The right end of our outdoor cabinet breathes in 320 m³/h through a filter, and needs a removable cover that lets the air in and keeps driven rain and hose water off the filter.

Measure x from the cabinet's middle, y from the wall (front negative), z up. The end wall's face is at x 286, the floor's underside at z 2 and the roof at z 416. The end wall stops at y -20, at the cabinet's back; behind it the wall bracket reaches out to x 282 and closes the space from z 30 to 359. The filter's frame stands out to x 296.2, over y -203 to -27 and z 153.8 to 412.2. The front cover's edge passes at y -210, out to x 340; stay behind it and inside it. One M4 thread in the roof and one in the floor, both at (275, -107), take sealable screws from outside. The cover comes off sideways. Water that gets in must run out. We make 3,000 a year.

I make a pan of 1.2 mm DC01 steel, turret-punched, bent and powder coated. Its face is at x 339, 1 mm inside the front cover's edge. Top and bottom flanges run 20 mm over the roof and under the floor, where the two screws hold them through 4.5 holes. Front and back flanges end at x 287. That is 1 mm short of the end wall in front; the back flange stands 17 mm behind the wall's rear edge, and the bracket closes this gap only from z 30 to 359. Above, beside the filter, and below, rain and hose water from behind the cabinet would get in past the louvres. The back flange therefore has a lip, bent forward from its edge to y -25: it overlaps the end wall by 5 mm, 1 mm off its face, and ends 2 mm short of the filter's frame.

Sixteen louvres at 25 mm pitch are pressed inward and open at the top: air turns upward to enter, while water falls on the slope and runs back out. Twelve are 175 long and the lowest four 130. They are 9 deep, except the top one at 4, which leaves room for the brake's punch.

The open area is about 183 cm², so the air enters at 0.089 / 0.0183 = 4.9 m/s. At that speed drops under about 1.3 mm rise with the air, and a hose jet aimed from below passes the 7.8 mm openings: louvres alone would let this water straight to the filter. A drop separator of knitted stainless mesh, 25 mm thick, therefore goes behind all the louvres, in the 32 mm that they leave in front of the filter's frame. It is a bought pad of 210 x 420, about 5 mm larger than the pan's inside both ways, so that no air passes round it. Four stainless pins, welded to the face between louvres before coating, hold it with push-on washers, and end 3.6 mm short of the filter's frame.

I take 0.15 mm wire, knitted to 200 kg/m³. That puts 36 mm of wire behind each square millimetre, or 28 mm as seen along the flow. A drop of 0.1 mm strikes every wire in a path 0.25 mm wide: 28 x 0.25 = 7 on average, so about 1 in 1,000 slips through. A jet along a louvre's slope rises at 57 degrees and has 46 mm of mesh ahead, with 8 wires on its line. Each takes about 40% of its speed, which leaves 0.6^8 = 2%; water so slow clings to the wires and runs down. Behind a full louvre the air spreads from 12.9 to 43.8 cm² and crosses the mesh at 4.9 x 12.9 / 43.8 = 1.4 m/s, well under the 2.5 m/s or so at which such mesh sheds its water again. This costs about 15 Pa, which I ask the fans' designer to allow for.

The sums leave out flatter jets, which meet less mesh, and mesh that is already full of water. Before the cover goes into production, it needs a hose trial with lip and mesh in place.

Two 6 mm holes in the bottom flange drain what still gets in. Both lie under the mesh; nearer the end wall, a hole would let a hose jet from below rise behind it to the filter.

CAD program (CadQuery, mm):

```python
"""Inlet cover."""

import cadquery as cq

SIDES = (-1, 1)
THIN = 1.2
SEAM = 0.25  # gap between the floor and the bottom flange
CLEAR = {3: 3.4, 4: 4.5, 5: 5.5, 6: 6.6, 8: 9}
HALF = 286
FLOOR = 2
ROOF = 416
COVER_X, COVER_FRONT, COVER_BACK, COVER_LAP = 339, -209, -2, 20
COVER_SCREWS = [(side * 275, -107) for side in SIDES]
COVER_LIP = -25  # front edge of the back flange's lip, which overlaps the end wall
COVER_DRAINS = [(x, -175) for x in (-15, -30)]  # from the louvred face, under the mesh
PIN_D, PIN_L = 2.7, 38  # weld pins for the mesh, a bought pad 25 thick
PINS = [(y, z) for y in (-145, -65) for z in (84, 334)]  # on the flats between louvres
LOUVRE_TOP, LOUVRE_PITCH, LOUVRE_FRONT, LOUVRE_W = 403, 25, -199, 14
LOUVRE_LENGTHS = [175] * 12 + [130] * 4
LOUVRE_DEPTHS = [4] + [9] * 15  # the first is shallow, to clear the brake's punch


def folded(plane, edge, low, high, t, start, end):
    """Sheet bent into a channel: its web lies at x = 0, its flanges run to the edge, and it reaches from start to end over the plane."""
    bend = 2 * t
    return (
        cq.Workplane(plane)
        .workplane(offset=start)
        .moveTo(edge, low)
        .lineTo(-bend, low)
        .tangentArcPoint((0, low + bend), relative=False)
        .lineTo(0, high - bend)
        .tangentArcPoint((-bend, high), relative=False)
        .lineTo(edge, high)
        .lineTo(edge, high - t)
        .lineTo(-bend, high - t)
        .tangentArcPoint((-t, high - bend), relative=False)
        .lineTo(-t, low + bend)
        .tangentArcPoint((-bend, low + t), relative=False)
        .lineTo(edge, low + t)
        .close()
        .extrude(end - start)
    )


def back_lip(edge, low, high):
    """Bent forward from the back flange's edge, across the gap behind the end wall."""
    bend = 2 * THIN
    return (
        cq.Workplane("XY")
        .workplane(offset=low)
        .moveTo(edge, COVER_LIP)
        .lineTo(edge, COVER_BACK - bend)
        .tangentArcPoint((edge + bend, COVER_BACK), relative=False)
        .lineTo(edge + 2 * bend, COVER_BACK)
        .lineTo(edge + 2 * bend, COVER_BACK - THIN)
        .lineTo(edge + bend, COVER_BACK - THIN)
        .tangentArcPoint((edge + THIN, COVER_BACK - bend), relative=False)
        .lineTo(edge + THIN, COVER_LIP)
        .close()
        .extrude(high - low)
    )


def about(centre, places):
    return [(centre[0] + x, centre[1] + y) for x, y in places]


def inlet_pan():
    """The right side cover without its louvres; x = 0 is its face."""
    bend, low, high, wall = 2 * THIN, FLOOR - THIN - SEAM, ROOF + THIN, HALF - COVER_X
    pan = folded("XZ", wall - COVER_LAP, low, high, THIN, bend - COVER_BACK, -COVER_FRONT - bend)
    pan = pan.union(folded("XY", wall + 1, COVER_FRONT, COVER_BACK, THIN, low + bend, high - bend))
    for y in (COVER_FRONT, COVER_BACK - THIN):
        flange = cq.Workplane("XY", origin=(wall + 1, y, low)).box(-bend - wall - 1, THIN, high - low, centered=False)
        pan = pan.union(flange)

    # The back flange's square edge gives way to the lip's bend.
    corner = cq.Workplane("XY", origin=(wall + 1, COVER_BACK - THIN, low)).box(bend, THIN, high - low, centered=False)
    pan = pan.cut(corner).union(back_lip(wall + 1, low + bend, high - bend))

    base = cq.Workplane("XY", origin=(0, 0, low))
    screws = base.pushPoints(about((-COVER_X, 0), COVER_SCREWS[1:])).circle(CLEAR[4] / 2).extrude(high - low)
    drains = base.pushPoints(COVER_DRAINS).circle(6 / 2).extrude(THIN)
    return pan.cut(screws).cut(drains)


def louvres(x):
    """Wedges pointing inward from x, with their flat sides at the top."""
    wedges = cq.Workplane("XY")
    for k, (length, deep) in enumerate(zip(LOUVRE_LENGTHS, LOUVRE_DEPTHS)):
        root = cq.Plane(
            origin=(x, LOUVRE_FRONT, LOUVRE_TOP - k * LOUVRE_PITCH - LOUVRE_W),
            xDir=(0, 1, 0),
            normal=(0, 0, 1),
        )
        wedge = cq.Workplane(root).wedge(
            length, deep, LOUVRE_W, deep, LOUVRE_W, length - deep, LOUVRE_W, centered=False
        )
        wedges = wedges.add(wedge)
    return wedges


# Pressed inward, and open at the top.
cover = inlet_pan()
for wedge in louvres(-THIN).vals():
    cover = cover.union(cq.Workplane(obj=wedge))
for wedge in louvres(0).vals():
    cover = cover.cut(cq.Workplane(obj=wedge))

# The mesh is pushed onto these, against the louvres.
pins = cq.Workplane("YZ", origin=(-THIN, 0, 0)).pushPoints(PINS).circle(PIN_D / 2).extrude(-PIN_L)
cover = cover.union(pins)

result = cover
```
